The belt that turns a robot's wrist runs inside the forearm. Its motor pulley is fitted and tensioned through a round opening on top, and this lid closes that opening.

- Opening: 110 mm in diameter, in a flat raised rim 138 mm across.
- Four M4 threads in the rim, evenly spaced on a 124 mm circle.
- The highest turning part underneath is 21 mm below the rim.
- Someone may lean on the lid: 500 N in the middle must not bring it near the pulley.
- Cardboard dust stays out; the lid comes off with ordinary tools.
- 100 a year.

A flat disc is enough. I cut it by laser from 3.04 mm aluminium 5052 sheet and powder-coat it; it needs no bend, rib or machining.

The leaning load is the check on the thickness. As a plate supported round the 110 mm opening, it sags in the middle by 2.54 × 500 × 55² / (16π × 180,000) = 0.4 mm, where 180,000 Nmm is its plate stiffness. The pulley is 21 mm away, so nothing thicker or domed is called for.

The outside is 138 mm, flush with the rim, so there is no edge to catch on and the contact face is as wide as the rim allows. Four 4.5 mm holes on the 124 mm circle give the M4 screws a little play, and the lid fits in any of its four positions.

The model, in CadQuery:

```python
"""Belt cap."""

import cadquery as cq

STOUT_SHEET = 3.04
CLEAR = {3: 3.4, 4: 4.5, 5: 5.5, 6: 6.6, 8: 9, 10: 11, 12: 13.5, 16: 17.5, 20: 22}
FOREARM_L = 900
BELT_SPAN = 457.4
WRIST_MOTOR_X = FOREARM_L - BELT_SPAN
BELT_HATCH = (WRIST_MOTOR_X, 110, 138, 124)


def round_cap(diameter, pcd):
    return (
        cq.Workplane("XY")
        .circle(diameter / 2)
        .extrude(STOUT_SHEET)
        .faces(">Z")
        .workplane(origin=(0, 0, STOUT_SHEET))
        .polarArray(pcd / 2, 45, 360, 4)
        .hole(CLEAR[4])
    )


result = round_cap(*BELT_HATCH[2:])
```
